- Carries the rear end of a removable hatch cover on a survey drone's pod, and takes its two rear screws.
- Datum: pod centre line, distances aft of the nose. The opening is 103 mm wide at 730 and 90 mm at its square rear edge at 775, with 14 mm corners.
- Pod outside: 140 mm wide with its crown 269 mm above ground at 720; 114 mm wide and 254 mm at 790. The shell is 1.2 mm thick.
- The cover is 1.1 mm thick, lies flush, and has a 0.6 mm gap all round.
- Screws: M3 x 6 thumb screws, 36 mm either side of centre at 761, square to the skin, undone in the field.
- Side ledges meet this one at 730.
- Air lifts the cover with under 5 N per screw.
- 200 a year.

The ledge has to follow a doubly curved shell from below and hold threads that survive field use. At 200 a year a mould isn't worth it, so I print it in PA12 powder.

It is a U that laps 5 mm under the shell for the bond and stands 8 mm into the opening, which leaves the cover 7.4 mm of seat after its gap. The top face lies 1.32 mm under the pod's surface, clear of both the 1.2 mm shell and the 1.1 mm cover.

The 8 mm ledge alone would miss the screws: its inner edge runs about 3 mm outside their axes. So an ear of 9 mm radius grows round each. The wall is 4.8 mm, and under each screw a 9 mm boss reaches 1 mm deeper. Its 4 mm hole takes a melted-in M3 insert 4 mm long, because a thread cut in nylon would wear.

CAD program (CadQuery, mm):

```python
"""End ledge."""

import math
import cadquery as cq

DRAFT = 1.4  # degrees; the pod leans this much from its parting
POD = [(0, 4, 193, 201, 197, 2), (6, 15, 186, 211, 198, 2.2), (25, 31, 175, 231, 201, 2.4), (60, 48, 161, 254, 204, 2.6),
       (110, 65, 147, 276, 209, 2.9), (170, 77, 140, 290, 213, 3.2), (240, 85, 137, 300, 216, 3.4), (320, 89, 136, 306, 218, 3.5),
       (400, 90, 135, 308, 219, 3.5), (480, 89, 135, 305, 217, 3.5), (560, 86, 135, 296, 213, 3.5), (640, 80, 137, 283, 208, 3.4),
       (720, 70, 144, 269, 205, 3), (790, 57, 155, 254, 204, 2.6), (850, 43, 167, 241, 204, 2.3), (885, 33, 173, 235, 204, 2.1),
       (905, 27.5, 176.5, 231.5, 204, 2), (960, 12, 192, 216, 204, 2)]
POD_END = 902
POD_WALL = 1.2
RIM_WALL = 4.8
REAR_HATCH = [(69, 456), (62, 630), (45, 775)]  # half of the outline from above
RIM_LAP, RIM_LEDGE, RIM_EAR, RIM_SKIRT = 5, 8, 9, 11
REAR_KNOBS = [(59, 468), (-59, 468), (36, 761), (-36, 761)]
INSERT_D = 4
INSERT_LONG = 4


def between(rows, at):
    """The row at any place, on curves that never overshoot the given rows and round off toward the first."""
    places = [math.sqrt(r[0] - rows[0][0]) for r in rows]
    q = math.sqrt(max(at - rows[0][0], 0))
    k = min(sum(p <= q for p in places), len(rows) - 1) - 1
    step = places[k + 1] - places[k]
    t, out = (q - places[k]) / step, []
    for column in list(zip(*rows))[1:]:
        rates = [(column[i + 1] - column[i]) / (places[i + 1] - places[i]) for i in (max(k - 1, 0), k, min(k + 1, len(rows) - 2))]
        m, n = [2 * a * b / (a + b) if a * b > 0 else 0 for a, b in zip(rates, rates[1:])]
        out.append((1 - t) ** 2 * ((1 + 2 * t) * column[k] + t * step * m) + t * t * ((3 - 2 * t) * column[k + 1] + (t - 1) * step * n))
    return out


def stations(start, end, step):
    """Places for the sections of a loft, close together at its round end."""
    out = [0]
    while out[-1] < end - start:
        out.append(out[-1] + min(step, 1.5 + 0.5 * out[-1]))
    return [start + s * (end - start) / out[-1] for s in out]


def hull_point(rows, y, turn):
    half, low, high, mid, n = between(rows, y)
    c, s = math.cos(turn), math.sin(turn)
    r = (abs(c) ** n + abs(s) ** n) ** (-1 / n) * (1 - math.radians(DRAFT) * abs(c * s) * min(n - 2, 1))
    return cq.Vector(half * r * c, y, mid + (high - mid if s > 0 else mid - low) * r * s)


def hull_normal(rows, y, turn):
    along = hull_point(rows, y + 0.2, turn) - hull_point(rows, max(y - 0.2, rows[0][0]), turn)
    return along.cross(hull_point(rows, y, turn + 0.01) - hull_point(rows, y, turn - 0.01)).normalized()


def hull(rows, inset, step, seam=180):
    """A smooth body along y through the rows, or the room that lies inset inside it."""
    rings, turns = [], [math.radians(seam + 9 * k) for k in range(40)]
    places = stations(rows[0][0], rows[-1][0], step)
    for y in places:
        points = [hull_point(rows, y, t) - hull_normal(rows, y, t) * inset for t in turns]
        if y in (places[0], places[-1]):
            points = [cq.Vector(p.x, y + inset, p.z) for p in points]
        ring = cq.Edge.makeSpline(points, periodic=True, parameters=list(range(41)))
        rings.append(cq.Wire.assembleEdges([ring]))
    return cq.Solid.makeLoft(rings)


def pod_hull(inset=0.0):
    return hull(POD, inset, 22)


def on_pod(x, y, inset=0.0):
    """The plane that touches the pod's back over x, y; its z points out."""
    half, low, high, mid, n = between(POD, y)
    turn = math.atan2((1 - abs(x / half) ** n) ** (1 / n), x / half)
    out = hull_normal(POD, y, turn)
    return cq.Plane(hull_point(POD, y, turn) - out * inset, cq.Vector(0, 1, 0).cross(out), out)


def prism(wire, height):
    return cq.Workplane().add(wire).toPending().extrude(height)


def hatch_outline():
    first, middle, last = REAR_HATCH
    outline = (
        cq.Workplane()
        .moveTo(*first)
        .threePointArc(middle, last)
        .lineTo(-last[0], last[1])
        .threePointArc((-middle[0], middle[1]), (-first[0], first[1]))
        .close()
        .val()
    )
    outline = outline.fillet2D(10, [v for v in outline.Vertices() if abs(v.Y - first[1]) < 1e-6])
    return outline.fillet2D(14, [v for v in outline.Vertices() if abs(v.Y - last[1]) < 1e-6])


def rim_window():
    plan = cq.Face.makeFromWires(hatch_outline().offset2D(-RIM_LEDGE)[0])
    ears = [
        cq.Face.makeFromWires(cq.Wire.makeCircle(RIM_EAR, cq.Vector(x, y, 0), cq.Vector(0, 0, 1)))
        for x, y in REAR_KNOBS
    ]
    window = plan.cut(*ears).Faces()[0].outerWire()
    return window.offset2D(-4)[0].offset2D(4)[0]


RIM_INSET = POD_WALL + 0.12

start, end = 730, 900

# The ledge that a cover lies on, bonded under the edge of its opening, with a boss for each knob.
edge = cq.Edge.makeThreePointArc(*[cq.Vector(x, y, 0) for x, y in REAR_HATCH]).positions([k / 6 for k in range(7)])
skirt = [(p.y, on_pod(p.x, p.y).origin.z - RIM_SKIRT) for p in edge]

result = (
    cq.Workplane("YZ")
    .polyline([(0, 340), (0, skirt[0][1]), *skirt, (POD_END, skirt[-1][1]), (POD_END, 340)])
    .close()
    .extrude(100, both=True)
    .intersect(
        cq.Workplane(origin=(0, start + 0.1, 200))
        .box(200, end - start - 0.2, 130, centered=(True, False, False))
    )
    .intersect(prism(hatch_outline().offset2D(RIM_LAP)[0], 330))
    .intersect(cq.Workplane(obj=pod_hull(RIM_INSET)))
    .cut(cq.Workplane(obj=pod_hull(RIM_INSET + RIM_WALL)))
    .cut(prism(rim_window(), 330))
)

for x, y in REAR_KNOBS[2:]:
    plane = on_pod(x, y, RIM_INSET + 0.8)
    result = result.union(cq.Workplane(plane).circle(INSERT_D + 0.5).extrude(-(INSERT_LONG + 1)))
    result = result.cut(cq.Workplane(plane).circle(INSERT_D / 2).extrude(8, both=True))
```
